A wrist camera's 4 mm lead is joined on top of a robot's extending wrist, and this housing shelters the joint from rain and knocks. It sits on the flat top of an 84 mm square aluminium tube whose wall is only 5 mm thick, with another tube sliding 2 mm beneath on plastic pads, which fill that gap and run right under the housing's screws, and it takes an M12 x 1 panel socket in each end, on the tube's centre line, each standing out 18 mm with its plug. Between the arm's root and the camera's own plug there are 168 mm of length for box and plugs together. Yearly need: 100.

Box and plugs come to 78 + 2 x 18 = 114 mm, well inside the 168 available.

The block is 56 mm wide and 30 mm high, with the sockets at half height. A pocket from below, 66 x 32 x 27 mm, makes room for the joint. It leaves 6 mm in the end walls, six turns of the M12 x 1 thread, and a 3 mm roof without any seam for rain to enter. The seam below, between the box's rim and the tube, is shut by bedding the rim in liquid gasket.

The side walls are 12 mm thick because the four M4 screws pass down through them, outside the wet-proof space. Their heads are sunk 4 mm: a 30 mm screw then goes 4 mm into the tube's 5 mm wall and cannot touch the tube that slides below, nor its pads.

Milling from 6061-T6 gives all this in one piece. The pocket's corners, of 6.5 mm radius, let a 13 mm cutter reach the full depth.

CAD program (OpenSCAD, mm):

```openscad
/* Top box. Covers the joint of the arm camera's lead.

The origin lies on the square tube's axis, 42 below its top; y is up, and z runs along the tube toward the camera. */

$fn = 96;

CLEAR = 4.5;   // M4, ISO 273
CAP_HEAD = 7;  // M4, ISO 4762
SOCKET_THREAD = 12;
SLEEVE_W = 84;
TOP_BOX_Z = [216, 294];
TOP_BOX_W = 56;
TOP_BOX_H = 30;
FITTING_SUNK = 4;

floor = SLEEVE_W / 2;
top_box_l = TOP_BOX_Z[1] - TOP_BOX_Z[0];
eps = 0.01;

// A box standing on z = 0, its upright edges rounded.
module block(w, l, h, radius) {
    linear_extrude(h)
        offset(r = radius)
            square([w - 2 * radius, l - 2 * radius], center = true);
}

// A screw's hole from z = 0 up to the top, with its head sunk there.
module counterbored(h, sunk) {
    translate([0, 0, -eps])
        cylinder(d = CLEAR, h = h + 2 * eps);
    translate([0, 0, h - sunk])
        cylinder(d = CAP_HEAD + 1, h = sunk + eps);
}

module top_box() {
    difference() {
        block(TOP_BOX_W, top_box_l, TOP_BOX_H, 3);

        translate([0, 0, -eps])
            block(TOP_BOX_W - 24, top_box_l - 12, TOP_BOX_H - 3 + eps, 6.5);

        for (x = [-1, 1], y = [-1, 1])
            translate([x * (TOP_BOX_W / 2 - 6), y * (top_box_l / 2 - 6), 0])
                counterbored(TOP_BOX_H, FITTING_SUNK);

        // The threads in both end walls
        translate([0, 0, TOP_BOX_H / 2])
            rotate([90, 0, 0])
                cylinder(d = SOCKET_THREAD, h = top_box_l + 2 * eps, center = true);
    }
}

translate([0, floor, (TOP_BOX_Z[0] + TOP_BOX_Z[1]) / 2])
    rotate([-90, 0, 0])
        top_box();
```
